A robot's wrist is driven by a belt in one cheek of its fork. This part holds the motor in that cheek and has to allow the belt to be tensioned.

From the driven axis, on the cheek's flat outer face:

- Motor axis 138 mm behind. The motor lies inward, in an opening 64 mm square at the face, which widens to 66 mm inside. It has a 60 mm flange, a Ø50 pilot 3 mm high, and four M4 screws on Ø70. They enter from the motor's side.
- M4 threads in the cheek 93 mm behind, 27 mm above and below, and 176 mm behind on the centre line.
- The motor's pulley starts 4.4 mm outside the face.
- A cover's two screw posts stand 176 mm behind, 21.5 mm above and below; keep Ø15 clear round each.

Belt pull is about 60 N and the motor weighs 0.95 kg. 1,500 a year.

Only 4.4 mm lies between the cheek and the pulley, so the part is a flat plate 4 mm thick. Aluminium that thin would give the motor's M4 screws weak threads. I use S235, laser-cut, with the threads tapped in the plate and zinc plating on top. The screws get nearly six turns.

The pilot hole is Ø50.3 and centres the motor. The three fixing holes are Ø5.2 for M4 screws, so the plate slides 0.6 mm each way. That tensions the belt: pull the motor back, then tighten.

The plate is 66 mm high and spans the opening. It rests on the cheek in front and on a narrow tail behind. The tail runs between the cover's two posts and carries the third screw. The sides are cut back at the posts to leave them clear.

CAD program (CadQuery, mm):

```python
"""J5 motor plate."""

import cadquery as cq

SERVO_PILOT = 50
SERVO_BOLT_CIRCLE = 70
J5_MOTOR_X = -138
J5_PLATE = 4

J5_PLATE_SCREWS = [(-93, 27), (-93, -27), (-176, 0)]

# corners (a, b, radius)
J5_PLATE_CORNERS = [
    (-87, -33, 5),
    (-87, 33, 5),
    (-160, 33, 9),
    (-168, 29, 4),
    (-168, 13, 5),
    (-181.5, 6, 4),
    (-181.5, -6, 4),
    (-168, -13, 5),
    (-168, -29, 4),
    (-160, -33, 9),
]

plate = (
    cq.Workplane("XY")
    .polyline([(a, b) for a, b, radius in J5_PLATE_CORNERS])
    .close()
    .extrude(J5_PLATE)
)
for a, b, radius in J5_PLATE_CORNERS:
    corner = cq.selectors.NearestToPointSelector((a, b, J5_PLATE / 2))
    plate = plate.edges(corner).fillet(radius)

plate = (
    plate.faces(">Z")
    .workplane(origin=(0, 0, 0))
    .pushPoints(J5_PLATE_SCREWS)
    .hole(5.2)
    .faces(">Z")
    .workplane(origin=(J5_MOTOR_X, 0, 0))
    .hole(SERVO_PILOT + 0.3)
    .faces(">Z")
    .workplane(origin=(J5_MOTOR_X, 0, 0))
    .polarArray(SERVO_BOLT_CIRCLE / 2, 45, 360, 4)
    .hole(4)
)

result = plate
```
